- The mouth of a 10 litre spray tank, filled from a can or hose in the field.
- Datum: the tank's roof, on the mouth's axis, heights upward.
- Tank: HDPE, 3 mm wall, with a 58 mm hole. The joint must be tight and permanent.
- Cap: M64 × 2 thread, with a flat gasket that seals on the mouth's top face at 20 mm. The cap's skirt comes down to about 7.7 mm.
- Basket sieve: lifts out upward. Its rim is 53.4 mm across and 19.5 mm high, and must rest at the datum. Its basket is 49 mm across and hangs into the tank.
- A frame plate stands 45 mm behind the axis.
- Crop chemicals, sun, a cap tightened by hand, knocks from cans.
- 150 a year.

The neck has to become one with an HDPE tank, so it is HDPE too and is spin-welded. That asks for a round part with a flat weld face, and 150 a year are easily turned from bar or thick tube.

A flange of 72 mm gives the weld an annulus about 7 mm wide. It stays 9 mm clear of the frame plate. A 57.6 mm pilot, as long as the wall is thick, centres the part in the 58 mm hole while it spins.

The bore is 54 mm, so the sieve's rim drops in freely. At the bottom it narrows to 50 mm, and the rim rests on that ledge while the 49 mm basket passes.

The M64 × 2 thread runs from 8 to 20 mm. Below it a 61.2 mm relief, 4 mm high, lets the threading tool run out. The end is chamfered to start the cap, which leaves a flat sealing face from 54 to 61.2 mm.

The part in OpenSCAD (millimetres):

```openscad
// Filler neck.

$fn = 180;

TANK_WALL = 3;
NECK_FLANGE = 72;
NECK_THREAD = 64;
NECK_BORE = 54;
NECK_H = 20;
NECK_PILOT = 58;
PILOT_PLAY = 0.4;
NECK_FOOT = 4;
NECK_RELIEF = 4;
NECK_ROOT = NECK_THREAD - 2.8;
SIEVE_LEDGE = 50;

r = NECK_THREAD / 2;
root = NECK_ROOT / 2;
start = NECK_FOOT + NECK_RELIEF;
pilot = (NECK_PILOT - PILOT_PLAY) / 2;

// A round piece, from the (radius, z) points of half its section.
module turned(points) {
    rotate_extrude() polygon(points);
}

turned([
    [NECK_BORE / 2, 0],
    [SIEVE_LEDGE / 2, 0],
    [SIEVE_LEDGE / 2, -TANK_WALL],
    [pilot, -TANK_WALL],
    [pilot, 0],
    [NECK_FLANGE / 2, 0],
    [NECK_FLANGE / 2, NECK_FOOT],
    [root, NECK_FOOT],
    [root, start],
    [r, start],
    [r, NECK_H - r + root],
    [root, NECK_H],
    [NECK_BORE / 2, NECK_H]
]);
```
